A mobile robot needs a seat for its battery on the bottom plate.

- Battery: 290 × 150 × 70 mm, 7 kg, lying flat and lengthwise. It must slide out toward the rear.
- Datum: middle of the seat, on the plate's top face; x runs lengthwise.
- Under the pack lie two rubber strips, 280 × 30 × 2 mm, at y = ±52.
- Sponge pads 56 × 18 mm, 6 mm thick and working at 4, hold its sides at x = ±90.
- Four end clamps, 20 mm wide, stand at x = ±163, y = ±52. Their M5 bolts go down into the plate's threads.
- Room: openings in the plate begin at y = ±85. In front, a router stands on the plate from x = 169 on, between y = ±39.
- Load: 3 g jolts from door strips, so 210 N sideways.
- The pack must touch no bare metal.
- Yearly need: 1,000.

The pack has to be held sideways but leave lengthwise, so the tray is a channel with open ends. It is laser cut from 2 mm DC01, bent twice and zinc plated.

The inner width is the pack plus two squeezed pads: 150 + 2 × 4 = 158 mm. Outside that makes 162, or ±81, clear of the openings at ±85. The walls stand 26 mm above the plate, enough to back an 18 mm pad, and run 250 mm, past both pads on each side.

A jolt of 210 N acts about 15 mm above the bend. Over the 112 mm that two pads cover, that gives 210 × 15 / (112 × 2² / 6) = 42 MPa, well within mild steel.

The floor runs on to 344 mm as four tongues with 5.5 mm holes, which lie under the end clamps. The clamps' bolts therefore hold the tray too, and it needs no screws of its own.

CAD program (FreeCAD, mm):

```python
"""Battery tray. Its length runs along Y here, so it is turned 90 degrees about Z to lie along the brief's x."""

import FreeCAD as App
import Part
from FreeCAD import Vector


def corners(x, y, centre=(0, 0)):
    return [(centre[0] + i * x, centre[1] + j * y) for j in SIDES for i in SIDES]


CLEAR = {3: 3.4, 4: 4.5, 5: 5.5, 6: 6.6}  # ISO 273 medium
SIDES = (1, -1)
SHEET_T = 2
BATTERY = (290, 150, 70)
PAD_W = 18
PAD_GAP = 4
CLEAT_X = 163
CLEAT_Y = 52
CLEAT_W = 20


def holes(shape, points, d):
    """Cuts round holes through the sheet."""
    return shape.cut([Part.makeCylinder(d / 2, SHEET_T + 2, Vector(x, y, -1)) for x, y in points])


def trough(half, width, bottom, top, radius):
    """Block centred on X and Y, with its two bottom edges along Y rounded."""
    block = Part.makeBox(2 * half, width, top - bottom, Vector(-half, -width / 2, bottom))
    edges = [e for e in block.Edges
             if abs(e.CenterOfMass.z - bottom) < 1e-6 and abs(e.CenterOfMass.y) < 1e-6]
    return block.makeFillet(radius, edges)


def folded(half, top, t, width):
    """Sheet bent along Y into a channel; half is the inner half width, and the inner radius is one thickness."""
    outer = trough(half + t, width, 0, top, 2 * t)
    inner = trough(half, width + 2, t, top + 10, t)
    return outer.cut(inner)


def rounded_plate(x, y, radius, bottom, height, centre=(0, 0)):
    """Plate centred on a point in XY, with its upright edges rounded."""
    plate = Part.makeBox(x, y, height, Vector(centre[0] - x / 2, centre[1] - y / 2, bottom))
    edges = [e for e in plate.Edges if abs(e.CenterOfMass.z - bottom - height / 2) < 1e-6]
    return plate.makeFillet(radius, edges)


tray = folded(BATTERY[1] / 2 + PAD_GAP, PAD_W + 8, SHEET_T, 250)

base = rounded_plate(2 * CLEAT_Y + CLEAT_W + 4, 2 * CLEAT_X + 18, 4, 0, SHEET_T)
for side in SIDES:
    base = base.cut(rounded_plate(2 * CLEAT_Y - CLEAT_W - 4, 40, 4, -1, SHEET_T + 2,
                                  (0, side * (CLEAT_X + 9))))
base = holes(base, corners(CLEAT_Y, CLEAT_X), CLEAR[5])

result = tray.fuse(base).removeSplitter()
Part.show(result)
```
